This sheet carries two drives side by side above a server's board. Millimetres: x from between the bays, y behind the blade's front, z from the sheet's underside.

- Carriers: bays 78 wide, 17 high, centred at x ±41.4. Each carrier stops at y 115, clear of a socket 16 left to 26 right of its middle, under a 100 N push applied low down. The right bay's barb, 6 high, enters the outer wall at y 31 to 35, z 9.5.
- Lid: skirts 163.2 apart inside.
- Posts below: M3 at (±73.5, 45).
- Faceplate: rear at y 1; M3 screws at x ±76.5, z −6.4.
- Partitions: 1 thick, at x ±1.9; 5 mm tabs at y 52, also 13 (right) and 91 (left). Rivets 2.5 at x 0, y 28.5 and 76.
- Label film: 13.5 wide, tail 22, underside z −2, x 1.1; guide at y 64.
- 4,000 yearly.

One folded sheet can guide, stop and hold the carriers. It is 1 mm galvanised steel, turret punched and folded into a channel whose walls stand 160.8 mm apart inside. With 1 mm walls, the lid's skirts pass with 0.2 mm each side.

Behind each bay a tab 16 mm wide folds up as the stop, 1.8 mm to the left of the socket. Pushed within 3 mm of its bend, it sees 100 x 3 / (16 x 1² / 6) = 113 MPa. A push near its top would bend it.

In front, two 9 mm tabs fold down to the faceplate's screws. Drawn collars give them more thread than the bare sheet has. The post screws are countersunk, so the carriers slide over them.

The partitions' slots are 1.3 x 5.4 mm. An 8 mm square window takes the barb. For the label, a 5 mm strap is pressed down out of the floor; its inside is 18 mm wide at the bottom, so the film passes and its 22 mm tail stops.

The model, in FreeCAD:

```python
"""Left cage floor."""

import math

import FreeCAD as App
import Part
from FreeCAD import Vector

T, BEND_R = 1, 1
M3 = 3
M3_CLEAR = 3.2
COLLAR_H = 1.1
SINK_D = 4.6
BOARD_T = 2.4
BOARD_Z = 7
TOP = BOARD_Z + BOARD_T
BAY_W, BAY_H, BAY_PITCH, BAY_DEPTH = 78, 17, 82.8, 115
CAGES_X, POST_H = (-125.1, 49.3), 14
CAGE_Z = TOP + POST_H
BAY_OFFSETS = (-BAY_PITCH / 2, BAY_PITCH / 2)
BAY_STOP = (-34, -18)  # a tab beside the socket, from the bay's middle
CAGE_HALF = (BAY_PITCH + BAY_W) / 2
WALL_FRONT = 6.5
DIVIDER_Y, DIVIDER_TAB, DIVIDER_OFFSET = 52, 39, (BAY_PITCH - BAY_W - T) / 2
RIVETS_Y = (28.5, 76)
CAGE_TAB_X = 76.5
CAGE_TAB_Z = 17
LEFT_POSTS = [(-73.5, 45), (73.5, 45)]
LABEL_X = -124
LABEL_GUIDE_Y = 64
LABEL_BRIDGE = (24, 5, 3)
CATCH_Y = 34.5
CATCH = 8

X, Y = Vector(1, 0, 0), Vector(0, 1, 0)


def bent(across, start, outer, end):
    """Profile of a bent sheet: flat on the floor from start, then a leg with its outer face at outer, up or down to end."""
    s = 1 if outer > start else -1
    up = 1 if end > 0 else -1
    outside, inside = (0, T) if end > 0 else (T, 0)
    bend = outer - s * (BEND_R + T)
    centre = inside + up * BEND_R

    def point(u, z):
        return across * u + Vector(0, 0, z)

    def middle(r):
        d = r * math.sqrt(0.5)
        return point(bend + s * d, centre - up * d)

    a = point(start, outside)
    b = point(bend, outside)
    c = point(outer, centre)
    d = point(outer, end)
    e = point(outer - s * T, end)
    f = point(outer - s * T, centre)
    g = point(bend, inside)
    h = point(start, inside)
    edges = [
        Part.LineSegment(a, b),
        Part.Arc(b, middle(BEND_R + T), c),
        Part.LineSegment(c, d),
        Part.LineSegment(d, e),
        Part.LineSegment(e, f),
        Part.Arc(f, middle(BEND_R), g),
        Part.LineSegment(g, h),
        Part.LineSegment(h, a),
    ]
    return Part.Face(Part.Wire([edge.toShape() for edge in edges]))


# A channel whose walls guide the carriers, with tabs for the faceplate and a stop behind each bay
rear, top = BAY_DEPTH - 2.5, T + BAY_H - BEND_R
half = CAGE_HALF - 2.5
floor = Part.makeBox(2 * half, rear - 4.5, T, Vector(-half, 4.5, 0))
half = CAGE_TAB_X - 6
front = Part.makeBox(2 * half, rear - T, T, Vector(-half, T, 0))
parts = [front]

for s in (-1, 1):
    wall = bent(X, s * (CAGE_HALF - 4), s * (CAGE_HALF + T), top)
    wall.translate(Vector(0, WALL_FRONT, 0))
    parts.append(wall.extrude(Y * (rear - WALL_FRONT)))

for x in (-CAGE_TAB_X, CAGE_TAB_X):
    tab = bent(Y, 5, T, CAGE_TAB_Z - CAGE_Z - 4.5)
    tab.translate(Vector(x - 4.5, 0, 0))
    parts.append(tab.extrude(X * 9))

for x in BAY_OFFSETS:
    stop = bent(Y, rear - 1, BAY_DEPTH + T, 13)
    stop.translate(Vector(x + BAY_STOP[0], 0, 0))
    parts.append(stop.extrude(X * (BAY_STOP[1] - BAY_STOP[0])))

floor = floor.multiFuse(parts).removeSplitter()

# Drawn M3 collars, rising rearward from the tabs
for x in (-CAGE_TAB_X, CAGE_TAB_X):
    base = Vector(x, 2 * T, CAGE_TAB_Z - CAGE_Z)
    floor = floor.fuse(Part.makeCylinder(M3 / 2 + T / 2, COLLAR_H, base, Y))
    floor = floor.cut(Part.makeCylinder(M3 / 2, 2 * COLLAR_H, base - Y * COLLAR_H, Y))

# Divider slots and rivet holes
slots = [
    Part.makeBox(T + 0.3, 5.4, T, Vector(s * DIVIDER_OFFSET - (T + 0.3) / 2, y - 5.4 / 2, 0))
    for s in (-1, 1)
    for y in (DIVIDER_Y, DIVIDER_Y - s * DIVIDER_TAB)
]
rivets = [Part.makeCylinder(1.3, T, Vector(0, y, 0)) for y in RIVETS_Y]
for hole in slots + rivets:
    floor = floor.cut(hole)

for x, y in LEFT_POSTS:
    floor = floor.cut(Part.makeCylinder(M3_CLEAR / 2, T, Vector(x, y, 0)))
    floor = floor.cut(Part.makeCone(0, SINK_D / 2, SINK_D / 2, Vector(x, y, T - SINK_D / 2)))

length, w, h = LABEL_BRIDGE
outline = [(-length / 2, 0), (length / 2, 0), (length / 2 - h, -h), (h - length / 2, -h)]
points = [Vector(x, 0, z) for x, z in outline]
hollow = Part.Face(Part.makePolygon(points + points[:1])).extrude(Y * w)  # guides the label tab
hollow.translate(Vector(LABEL_X - CAGES_X[0], LABEL_GUIDE_Y - w / 2, T))
floor = floor.fuse(hollow.translated(Vector(0, 0, -T))).cut(hollow)

catch = Part.makeBox(
    4 * T,
    CATCH,
    CATCH,
    Vector(CAGE_HALF - 2 * T, CATCH_Y - CATCH / 2, T + BAY_H / 2 - CATCH / 2),
)
floor = floor.cut(catch)

result = floor.removeSplitter()
Part.show(result)
```
